A door handle is a round bar between two stand-offs; this is the stand-off.
- The bar is 12 mm in diameter. Each end has a spigot 7.92 mm across and 5.5 long, to be fixed with retaining compound.
- The bar's axis lies 35 mm in front of the door's face.
- An M5 screw comes through the door from behind, 5 mm outboard of the bar's shoulder and in line with its axis. It reaches 7 mm past the door's face.
- Load: 40 N on each stand-off, pulling away from the door.
- It is gripped and wiped with ethanol; the outer end should show no hole, and the bar should run into it without a step.
- Volume: 2,000 a year.

To meet the bar without a step, the post has the bar's own outline: a 12 mm round about its axis, continued as a 12 mm wide leg down to the door's face at 35 mm. It is 10 mm thick, which puts the screw 5 mm from the shoulder, in the middle of the foot.

The spigot's bore is 8 mm and 6 deep. That leaves 0.04 mm all round for the retaining compound and 0.5 mm at the bottom for what is squeezed out. Another 4 mm of metal closes the outer end.

The foot is drilled 14 mm deep and tapped M5 for 11, so the screw's 7 mm engage fully and never bottom. For 40 N that is ample.

I mill it from stainless 303, which taps well and stands the wiping. The outline, the bore, the tapped hole and the chamfers all need only stock cutters.

The post is gripped, and milled stainless left square is sharp to the hand. So the edge round the outer end has a 0.5 mm chamfer, and so have the leg's two long edges on the bar's side. Those two begin 3 mm from the bar's axis, where the bar's round already lies 0.8 mm inside the leg's side; begun at the axis, they would cut in under the bar and show a notch. Up to there, and round the edge that meets the bar, the post is only deburred, so that no step shows. The foot's edges lie on the door, where no hand meets them, and stay square.

CAD program (CadQuery, mm):

```python
"""Handle post."""

import cadquery as cq

HANDLE_OUT = 35
HANDLE_D = 12
HANDLE_POST = 10
SPIGOT_D = 8
SPIGOT_L = 5.5
POST_THREAD = 11
POST_DRILL = 14
EDGE = 0.5  # chamfer where the hand meets the post
EDGE_START = 3  # from the bar's axis, clear of the bar's round

post = (
    cq.Workplane("XY")
    .moveTo(HANDLE_D / 2, 0)
    .lineTo(HANDLE_D / 2, HANDLE_OUT)
    .lineTo(-HANDLE_D / 2, HANDLE_OUT)
    .lineTo(-HANDLE_D / 2, 0)
    .threePointArc((0, -HANDLE_D / 2), (HANDLE_D / 2, 0))
    .close()
    .extrude(-HANDLE_POST)
    .faces("<Z")
    .edges("not >Y")  # the foot's edge lies on the door
    .chamfer(EDGE)
    .faces(">Z")
    .workplane(origin=(0, 0, 0))
    .hole(SPIGOT_D, SPIGOT_L + 0.5)
    .faces(">Y")
    .workplane(origin=(0, HANDLE_OUT, -HANDLE_POST / 2))
    .cboreHole(4.2, 5, POST_THREAD, POST_DRILL)
)

# The leg's edges on the bar's side are cut, for a chamfer would run on round the bar
for side in (-1, 1):
    post = post.cut(
        cq.Workplane("XZ", origin=(0, EDGE_START, 0))
        .polyline([
            (side * (HANDLE_D / 2 - 2 * EDGE), EDGE),
            (side * (HANDLE_D / 2 + EDGE), -2 * EDGE),
            (side * (HANDLE_D / 2 + EDGE), EDGE),
        ])
        .close()
        .extrude(-HANDLE_OUT)
    )

result = post
```
